A cylinder rod pushes an end plate with 79 N, through a joint that must let the rod sit up to 0.5 mm off centre; this part is the pushing face. With the plate's back as datum and the joint in mid-play, the 5.97 mm rod ends 1.6 mm behind it, and the plate has a 7 mm hole on the rod's line. An M3 screw runs through into the rod and clamps a 6 mm sleeve, which comes through the hole, against the part's front; there must be 0.1 mm between that front and the plate. With the slide home, the fixed body's face is 2 mm behind the plate, with a 13 mm bore on the rod's line, and a retaining ring in that bore is 3.9 mm behind the plate; both distances shrink by about 0.4 mm as a rubber stop gives. 6,000 a year are needed.

The front has to overlap the 7 mm hole even when the rod stands 0.5 mm to one side. A 9 mm collar with 0.2 mm edges reaches 0.8 mm past the hole all round, and still 0.3 mm at the worst place. Centred, it bears on about 20 mm², so 79 N gives 4 MPa.

The screw's 3.4 mm hole would let a flat washer slip 0.2 mm sideways and leave only 0.1 mm of that overlap. So the back is a cup, 6.05 mm across and 1.5 mm deep, that sits on the rod's end and centres the collar within 0.05 mm, so that 0.25 mm stays.

The floor in front of the rod is 1.5 mm thick, which leaves the 0.1 mm to the plate. The whole collar is 3 mm long. At home its back stands inside the body's bore, 2 mm clear all round, and clears the ring.

It is turned from 303 stainless, with its front faced to length from the cup's floor.

The model, in CadQuery:

```python
"""Floating collar. The rod's end bears on the floor of its cup, at z = 0."""

import cadquery as cq

CLEAR = {2: 2.2, 3: 3.4, 4: 4.5}
MOUTH = 0.3  # chamfer at the mouth of a hole
BUSH_D = 9
COLLAR_T, COLLAR_CUP_D, COLLAR_CUP = 1.5, 6.05, 1.5  # its cup sits on the rod's end

r, edge = BUSH_D / 2, 0.2
collar = (
    cq.Workplane("XZ")
    .polyline([
        (CLEAR[3] / 2, 0),
        (COLLAR_CUP_D / 2, 0),
        (COLLAR_CUP_D / 2, MOUTH - COLLAR_CUP),
        (COLLAR_CUP_D / 2 + MOUTH, -COLLAR_CUP),
        (r - edge, -COLLAR_CUP),
        (r, edge - COLLAR_CUP),
        (r, COLLAR_T - edge),
        (r - edge, COLLAR_T),
        (CLEAR[3] / 2, COLLAR_T),
    ])
    .close()
    .revolve(360, (0, 0, 0), (0, 1, 0))
)

result = collar
```
